Both ends of a driverless vehicle need a mount, and the same part should serve both. At the front it holds an obstacle sensor and a laser scanner, at the rear the block with the live charging contacts.

Datum: the point midway between two M6 bosses, 104 mm apart and 20 mm across, at the height of their tops.

- Sensor or charging block: its upright back stands 37 mm inboard of the datum, centred 71 mm up. It is 80 wide and 54 high, with four M4 threads at ±33 and ±20, and weighs up to 0.4 kg.
- Contacts: two M8 tails leave the block's back at ±17 from its centre, with 16 mm washers. They carry 48 V and may not touch the mount.
- Scanner: hangs below, 4 mm inboard of the datum, on two M3 threads 36 mm apart.

Dry indoor use; 2,000 a year.

One upright face and one level face call for a simple angle: 5052 sheet, 3.04 mm thick, laser cut and bent once.

It is 128 mm wide, so the foot covers both bosses fully. The foot is 60 mm long, which leaves 20 mm beyond the M6 holes. The scanner's two holes lie almost on the same line, so it hangs close to the bosses and shakes little. The leg is 106 mm high and backs the whole 54 mm of sensor or block.

Both hole patterns are cut in every piece, which makes front and rear alike. The two 22 mm holes are there for the contacts: each leaves 3 mm of air round a 16 mm washer, so washer and nut clamp against the insulating block and never meet the metal. Between these holes 12 mm of sheet remain. The edges are tumbled, because cables run past them.

CAD program (OpenSCAD, mm):

```openscad
// End bracket. The origin lies 40 mm inboard of the brief's datum, at the same height; -x points outboard and z up.

$fn = 96;
eps = 0.01;

PORT_Z = 190;
BRACKET_Y = 572;
BRACKET_Z = 119;
BRACKET_T = 3.04;
BRACKET_SIZE = [60, 106, 128];  // foot, leg, width
BRACKET_SCREWS = [52, 612];
UNIT_SCREWS = [33, 20];
SCANNER_Y = 608;
SCANNER_SCREWS = 18;
CONTACT_X = 17;
CONTACT_HOLE = 22;

// Clearance holes for M3, M4 and M6
CLEAR_3 = 3.4;
CLEAR_4 = 4.5;
CLEAR_6 = 6.6;

function corners(x, y, at = [0, 0]) =
    [for (s = [[1, 1], [-1, 1], [-1, -1], [1, -1]]) at + [s.x * x, s.y * y]];

function arc(r, from, to, at, n = $fn / 4) =
    [for (i = [0 : n]) let (a = from + (to - from) * i / n) at + r * [cos(a), sin(a)]];

function bend_radius(t) = ceil(1.25 * t);

module holes(points, d, z0, z1) {
    for (p = points)
        translate([p.x, p.y, z0 - eps])
            cylinder(d = d, h = z1 - z0 + 2 * eps);
}

// Bent sheet: the foot lies on z = 0 toward -x, and the leg's outer face rises from the origin.
module angle_strip(foot, leg, width, t) {
    r = bend_radius(t);
    bend = [-r - t, r + t];
    rotate([90, 0, 0])
        linear_extrude(width, center = true)
            polygon(concat(
                [[-foot, 0]],
                arc(r + t, -90, 0, bend),
                [[0, leg], [-t, leg]],
                arc(r, 0, -90, bend),
                [[-foot, t]]
            ));
}

BRACKET_SHELF_HOLES = [for (s = [1, -1]) [BRACKET_Y - BRACKET_SCREWS[1], s * BRACKET_SCREWS[0]]];
BRACKET_SCANNER_HOLES = [for (s = [1, -1]) [BRACKET_Y - SCANNER_Y, s * SCANNER_SCREWS]];
BRACKET_UNIT_HOLES = corners(UNIT_SCREWS[0], UNIT_SCREWS[1], [0, PORT_Z - BRACKET_Z]);
BRACKET_CONTACT_HOLES = [for (s = [1, -1]) [s * CONTACT_X, PORT_Z - BRACKET_Z]];

module bracket() {
    difference() {
        angle_strip(BRACKET_SIZE[0], BRACKET_SIZE[1], BRACKET_SIZE[2], BRACKET_T);
        holes(BRACKET_SHELF_HOLES, CLEAR_6, 0, BRACKET_T);
        holes(BRACKET_SCANNER_HOLES, CLEAR_3, 0, BRACKET_T);
        rotate([90, 0, 90]) {
            holes(BRACKET_UNIT_HOLES, CLEAR_4, -BRACKET_T, 0);
            holes(BRACKET_CONTACT_HOLES, CONTACT_HOLE, -BRACKET_T, 0);
        }
    }
}

bracket();
```
